- Leads liquid propane from a chiller's condenser to its filter drier.
- Datum: floor under the cabinet's front middle; x right, y back, z up.
- Condenser outlet: a copper tube pointing right, bore 6.75 mm, mouth at x = 87, y = 67.5, z = 52.5.
- Drier inlet: a copper socket facing forward, bore 6.6 mm, 13 deep, mouth at x = 95, y = 136, z = 28.8.
- Between them, condenser flange and fan shroud reach out to x = 97 at y = 98.8 to 101.
- Side wall's inner face x = 114; base top z = 16.5.
- Both ends are fixed to the same base; the joints are never opened.
- 29 bar at most, and three times that without bursting; up to about 72 °C.
- 2,000 a year.

Both sockets are copper, so a copper tube brazes straight in. An outside of 6.5 mm leaves 0.125 mm a side in the condenser tube and 0.05 mm in the drier, which are gaps that silver braze fills. Each end laps by 10 mm.

The wall is 0.7 mm. At 87 bar the hoop stress is 8.7 × 5.1 / 1.4 = 32 MPa, far below what tears copper.

The route leaves the condenser to x = 103, turns back past flange and shroud, then slants down and inward to the drier. That takes three bends, all of 13 mm radius, twice the diameter, so one bending tool makes them without wrinkling. The tube's outer side reaches x = 106.25 and clears the side wall by almost 8 mm. Since both ends sit on one base, no flexible loop is needed.

The part in FreeCAD (millimetres):

```python
"""Liquid line."""

import math
import FreeCAD as App
import Part
from FreeCAD import Vector

BASE_T = 2.5
FOOT_H = 14
FLOOR = FOOT_H + BASE_T
SHELF_Z = 313.5
FIN_Y = 55
ROWS = 10
ROW = 25
CONDENSER_Z = (FLOOR + SHELF_Z) / 2
SHROUD_Y = 100
ROW_Z = [CONDENSER_Z + (k - (ROWS - 1) / 2) * ROW for k in range(ROWS)]
LINE_D = 6.5
LINE_WALL = 0.7
LINE_R = 13
LAP = 10
SOCKET_X, LINE_X = 87, 103
P_CLIP_AXIS = 12.3
LOW_Z = FLOOR + P_CLIP_AXIS  # of what is clipped to the base
DRIER_X = 95
DRIER_Y = 136
REAR_ROW_Y, LAP_X = FIN_Y + ROW / 2, SOCKET_X - LAP
LIQUID_LINE = [(LAP_X, REAR_ROW_Y, ROW_Z[0]), (LINE_X, REAR_ROW_Y, ROW_Z[0]), (LINE_X, SHROUD_Y, ROW_Z[0]),
               (DRIER_X, DRIER_Y - 14, LOW_Z), (DRIER_X, DRIER_Y + LAP, LOW_Z)], LINE_D, LINE_WALL, LINE_R


def pipe(corners, d, wall, radius):
    """A tube through the corners, bent at each to the same radius; solid if it has no wall."""
    points = [Vector(*p) for p in corners]
    edges = []
    last = points[0]
    for a, b, c in zip(points, points[1:], points[2:]):
        into, out = (b - a).normalize(), (c - b).normalize()
        half = into.getAngle(out) / 2
        back = radius * math.tan(half)
        start, end = b - into * back, b + out * back
        middle = b + (out - into).normalize() * (radius / math.cos(half) - radius)
        if (start - last).Length > 1e-6:
            edges.append(Part.LineSegment(last, start).toShape())
        edges.append(Part.Arc(start, middle, end).toShape())
        last = end
    edges.append(Part.LineSegment(last, points[-1]).toShape())
    path = Part.Wire(edges)

    def rod(r):
        profile = Part.Wire(Part.makeCircle(r, points[0], points[1] - points[0]))
        return path.makePipeShell([profile], True, False)

    tube = rod(d / 2)
    if wall:
        tube = tube.cut(rod(d / 2 - wall))
    return tube


result = pipe(*LIQUID_LINE)
Part.show(result)
```
